- Job: carry the wires behind a furnace half's fibre liner, clear of the hot metal. Each furnace has two halves with one each, so 80 a year.
- It stands on the flat back of the liner, a 0.91 mm stainless sheet 810 mm long. The liner may reach 170 °C here, an estimate still to be tested.
- Wires: six of 2.5 mm² for the heaters, and thermocouple cables. Steel cable ties hold them at places up to 340 mm either side of the liner's middle.
- Place: a line 70 mm to one side of the liner's centreline. The terminal blocks reach 30 mm from that centreline.
- Room: 46.8 mm from the liner's back to the shell, in the tighter half.
- One half opens with the lid, so the wires hang in changing directions.

The wires need something to be tied to that is not the liner itself. I bend one 4 mm stainless rod into a long, low bridge. It needs no tooling, bears the heat without paint, and welds to the stainless liner.

The rod runs 24 mm clear of the liner and leaves 18.8 mm to the shell in the tighter half. Its legs are 720 mm apart, so ties 340 mm from the middle still sit on straight rod. A foot at each end lies flat on the sheet for 29 mm and gives the weld some length.

The load is small. The copper weighs 6 × 2.5 mm² × 700 mm × 0.009 g/mm³ = 95 g, and the rod's span about 70 g. With another 95 g for insulation and thermocouple cables, and even if its ends could hinge, the rod would sag by about 5 mm. In the shut lid it sags toward the liner, which keeps 19 mm of air under it. In the lower half, the tighter one, the liner's back looks down and the rod sags toward the shell, which keeps 18.8 − 5 = 14 mm.

The model, in FreeCAD:

```python
"""Lacing bar."""

import FreeCAD as App
import Part
from FreeCAD import Vector
import math

LACING = dict(d=4, length=720, h=26, foot=35, bend=6)  # the bar that the wires are tied to


def both_sides(half):
    """A line that is symmetric about u = 0, from its second half."""
    return [(-p[0], *p[1:]) for p in half[::-1]] + half


def wire_along(points, d, radius):
    """Sweeps a round wire along straight lengths with bends between them."""
    edges = []
    start = points[0]
    for before, corner, after in zip(points, points[1:], points[2:]):
        # all bends are right angles
        back = (before - corner).normalize()
        ahead = (after - corner).normalize()
        bend_start = corner + back * radius
        bend_middle = corner + (back + ahead) * (radius * (1 - math.sqrt(0.5)))
        bend_end = corner + ahead * radius
        edges.append(Part.LineSegment(start, bend_start).toShape())
        edges.append(Part.Arc(bend_start, bend_middle, bend_end).toShape())
        start = bend_end
    edges.append(Part.LineSegment(start, points[-1]).toShape())
    path = Part.Wire(edges)
    profile = Part.Wire([Part.makeCircle(d / 2, points[0], points[1] - points[0])])
    return path.makePipeShell([profile], True, False)


half, foot = LACING["length"] / 2, LACING["d"] / 2
line = both_sides([(half, LACING["h"]), (half, foot), (half + LACING["foot"], foot)])
bar = wire_along([Vector(x, 0, z) for x, z in line], LACING["d"], LACING["bend"])

result = bar
Part.show(result)
```
